A 9.525 mm rod carries the force of an air cylinder from piston to coupling. Count from its coupling tip. The coupling takes 9 mm of 5/16-24 thread, and a 4.8 mm lock nut follows. With the slide retracted, the wiper's edge is 48.7 mm from the tip; from there back, the rod runs in seals.

At 132.5 mm a sleeve bears against the rod. Sleeve and piston, both with 6.35 mm bores, occupy the next 31 mm, and a 1/4-28 nut needs 9 mm more. That nut clamps with 3.2 kN, so the rod must be held while it is tightened. During repairs the seal is pushed on over the coupling end; its free lip is 9.05 mm and mustn't be cut. A hard landing presses the rod with an estimated 5.4 kN. The air may be damp. One per cylinder, 600 a year.

Seal life decides the surface: C45, turned, ground, hard chromed and polished to Ra 0.2. The chrome also keeps damp air off the steel.

The coupling end is shaped around the seal's 9.05 mm lip. Thread (7.9 mm) and neck (8.7 mm) both pass inside it without touching. Only a smooth 15 degree ramp then opens the lip to full diameter. The spanner flats, 9/32 in across, are milled into that neck, so their edges stay inside the lip as well. The ramp ends 28.5 mm from the tip, 20 mm short of the wiper when retracted.

At the piston end a 6.3 mm stud, 40 mm long, leaves a square shoulder for the sleeve. The clamp load puts about 134 MPa in its 1/4-28 thread (3,150 N / 23.5 mm²). The landing gives 144 MPa in the 5/16-24 thread, the smallest section it crosses. C45 stands both. The whole rod is 172.45 mm long.

The model, in CadQuery:

```python
"""Piston rod."""

from math import radians, tan
import cadquery as cq

IN = 25.4
UNF_516_D = 7.94
LEAD = 0.5
FIT = 0.05  # play of a pilot, taken off the male part
ROD_D = 3 / 8 * IN
TOOL_T = 7 / 8 * IN
GAP = IN / 8
SEAT_DEPTH = 3 / 16 * IN
BLOCK_L = 11 / 4 * IN
PLATE_T = IN / 4
HEAD_T = 3 / 4 * IN
CUSHION_T = IN / 2
TUBE_L = 3 * IN
SPIGOT_H = 4.3
PISTON_T = 17 / 32 * IN
STUD_D = IN / 4
STUD_END = 9
SLEEVE_L = 11 / 16 * IN
BUMPER_T = IN / 16
FLATS_AF, FLATS_Z, FLATS_L, CENTRE_HOLE = 9 / 32 * IN, 19, 7, 1.6
ROD_THREAD_L, ROD_RUN_OUT, ROD_NOSE, ROD_ENGAGED = 5 / 8 * IN, 1.5, 0.8, 9
ROD_NECK_D, ROD_NECK_END, ROD_RAMP = 8.7, 27, 15  # thread and flats pass inside the seal's free lip, which only the ramp opens
COUPLING_L = 5 / 4 * IN
SEAT_Z = TOOL_T - SEAT_DEPTH
BLOCK_Z = TOOL_T + GAP
PLATE_Z = BLOCK_Z + BLOCK_L
HEAD_Z = PLATE_Z + PLATE_T
FRONT_JOINT_Z = HEAD_Z + HEAD_T
TUBE_Z = FRONT_JOINT_Z + CUSHION_T
PISTON_Z = TUBE_Z + TUBE_L - SPIGOT_H - BUMPER_T - PISTON_T
ROD_Z = SEAT_Z + COUPLING_L - ROD_ENGAGED
ROD_SHOULDER = PISTON_Z - SLEEVE_L - ROD_Z
ROD_L = ROD_SHOULDER + SLEEVE_L + PISTON_T + STUD_END
SIDES = (-1, 1)


def outline(*points):
    """Half the section of a round piece, from (diameter, z) points."""
    return cq.Workplane("XZ").polyline([(d / 2, z) for d, z in points]).close()


def rod_end(d):
    """From the tip over thread and neck, and up the ramp to diameter d."""
    neck = ROD_THREAD_L + ROD_RUN_OUT
    return [(UNF_516_D - 2 * ROD_NOSE, 0), (UNF_516_D, ROD_NOSE), (UNF_516_D, neck), (ROD_NECK_D, neck + LEAD), (ROD_NECK_D, ROD_NECK_END),
            (d, ROD_NECK_END + (d - ROD_NECK_D) / 2 / tan(radians(ROD_RAMP)))]


rod = outline((0, 0), *rod_end(ROD_D), (ROD_D, ROD_SHOULDER), (STUD_D - FIT, ROD_SHOULDER),
              (STUD_D - FIT, ROD_L - LEAD), (STUD_D - FIT - 2 * LEAD, ROD_L), (CENTRE_HOLE, ROD_L),
              (0, ROD_L - CENTRE_HOLE / 2 / tan(radians(30)))).revolve(360, (0, 0), (0, 1))

flats = (  # for a 9/32 in spanner
    cq.Workplane("XY", origin=(0, 0, FLATS_Z))
    .pushPoints([(0, side * (FLATS_AF + ROD_D) / 2) for side in SIDES])
    .box(ROD_D, ROD_D, FLATS_L, centered=(True, True, False))
)

result = rod.cut(flats)
```
